This is the left foot of a robot's folding camera lift: it joins the lowest arm and its levelling rod to the lift's bed. 200 a year.

Datum: the front of two 6 mm dowels that stand 8 mm out of the bed's side; x runs to the rear, z up.

- Second dowel: x 110, z 0. The bed also has M5 threads at x 22, 44, 66 and 88. The floor is at z −5.
- Arm pivot: x 24.4, z 70.4. The arm's 12 mm axle swings in a flanged bush, 14 mm outside, with its flange on the outer face.
- Rod pivot: x 54.4, z 40.4. A 12 mm steel sleeve enters 5 mm from the inner face, drawn tight by an M6 screw and a nut outside.

If the lift jams at the motor's peak, the arm pushes forward with 6.5 kN and the rod pulls rearward with 3.3 kN.

The two forces tip the cheek on its bed: 6.5 × 70.4 − 3.3 × 40.4 = 324 N m. Over 110 mm the dowels answer with 2.9 kN each, up and down, plus half of the 3.2 kN net push. That makes about 3.4 kN, or 70 MPa on a 6 × 8 mm bearing area.

An 8 mm plate of aluminium 6061-T6 takes this, and matches the length of dowel offered. Its dowel holes have 0.03 mm of play, so it goes on by hand. The four M5 only clamp it.

The rod's sleeve sits in a 12 mm reamed seat, 5 mm deep, so the sleeve takes the shear and not the M6 screw in its 6.6 mm hole.

The two pivots lie on a 45 degree line, so I slope the rear edge parallel to it, 25 mm away from both. Material stays where the force runs, and the corner that carries nothing goes.

The outline is laser-cut; the seats are drilled and reamed on the mill, because they set the lift's geometry.

The part in FreeCAD (millimetres):

```python
"""Base cheek. x is the brief's x; y is the brief's z plus 135.5, so the dowels lie at y 135.5; z runs outward from the inner face."""

import math
import FreeCAD as App
import Part
from FreeCAD import Vector

FLOOR_Z = 128
FLOOR_T = 2.5
FLOOR_TOP = FLOOR_Z + FLOOR_T
FOLDED = 8
UPPER_L, LOWER_L = 250, 285
TOP_PIVOT = (272, 440)
GEAR_MODULE = 2.5
GEAR_TEETH = 24
KNEE = GEAR_MODULE * GEAR_TEETH
ROD_OFFSET = KNEE / 2  # of a levelling rod's pin from its link's, in x and z
PLATE_T, LEAD_IN = 8, 0.6
BUSH = (12, 14, 20, 1)  # flanged composite bush ISO 3547: bore, seat, flange, room for its thickness
SLIP = 0.03
BASE_CHEEK = [(-8, FLOOR_TOP, 1), (118, FLOOR_TOP, 1), (118, 148, 16), (38, 228, 16), (-8, 228, 24)]
BED_T = 10
BED_TOP = FLOOR_TOP + BED_T
BASE_CHEEK_SCREWS, BASE_CHEEK_DOWELS, CHEEK_DOWEL = (22, 44, 66, 88), (0, 110), (6, 20)  # the dowels take the mast's moment
PIVOT_SEAT = 5  # depth of the reamed seat that takes a pivot sleeve's shear
CLEAR = {3: 3.4, 4: 4.5, 5: 5.5, 6: 6.6, 8: 9}
UP, DOWN = Vector(0, 0, 1), Vector(0, 0, -1)


def along(point, angle, length):
    return point[0] + length * math.cos(math.radians(angle)), point[1] + length * math.sin(math.radians(angle))


FRONT_UPPER = along(TOP_PIVOT, FOLDED, -UPPER_L)
FRONT_LOWER = along(FRONT_UPPER, -90, KNEE)
REAR_UPPER = along(FRONT_LOWER, -FOLDED, LOWER_L)
REAR_LOWER = along(REAR_UPPER, -90, KNEE)
BASE_PIVOT = along(REAR_LOWER, FOLDED, -LOWER_L)
BASE_PIN = (BASE_PIVOT[0] + ROD_OFFSET, BASE_PIVOT[1] - ROD_OFFSET)


def corner_arcs(corners):
    """Start, middle and end of each rounded corner of a convex anticlockwise polygon."""
    points, arcs = [Vector(x, y, 0) for x, y, _ in corners], []
    for k, point in enumerate(points):
        come = (point - points[k - 1]).normalize()
        go = (points[(k + 1) % len(points)] - point).normalize()
        turn = come.getAngle(go)
        inward = (go - come).normalize()
        r = corners[k][2]
        reach, bulge = r * math.tan(turn / 2), r / math.cos(turn / 2) - r
        arcs.append((point - come * reach, point + inward * bulge, point + go * reach))
    return arcs


def outline(corners):
    arcs, edges = corner_arcs(corners), []
    for k, (start, middle, end) in enumerate(arcs):
        edges.append(Part.LineSegment(arcs[k - 1][2], start).toShape())
        edges.append(Part.Arc(start, middle, end).toShape())
    return Part.Face(Part.Wire(edges))


def holes(shape, points, z, direction, d, depth, sink=0):
    """Cuts holes that start at height z and run in the direction; sink is a 90 degree countersink's diameter."""
    for x, y in points:
        mouth = Vector(x, y, z)
        shape = shape.cut(Part.makeCylinder(d / 2, depth, mouth, direction))
        if sink:
            shape = shape.cut(Part.makeCone(sink / 2, d / 2, (sink - d) / 2, mouth, direction))
    return shape


cheek = outline(BASE_CHEEK).extrude(Vector(0, 0, PLATE_T))
cheek = holes(cheek, [BASE_PIVOT], PLATE_T, DOWN, BUSH[1], PLATE_T, sink=BUSH[1] + LEAD_IN)
cheek = holes(cheek, [BASE_PIN], PLATE_T, DOWN, CLEAR[6], PLATE_T)
cheek = holes(cheek, [BASE_PIN], 0, UP, BUSH[0], PIVOT_SEAT, sink=BUSH[0] + LEAD_IN)
cheek = holes(cheek, [(x, BED_TOP - BED_T / 2) for x in BASE_CHEEK_SCREWS], PLATE_T, DOWN, CLEAR[5], PLATE_T)
cheek = holes(cheek, [(x, BED_TOP - BED_T / 2) for x in BASE_CHEEK_DOWELS], PLATE_T, DOWN, CHEEK_DOWEL[0] + SLIP, PLATE_T)

result = cheek
Part.show(result)
```
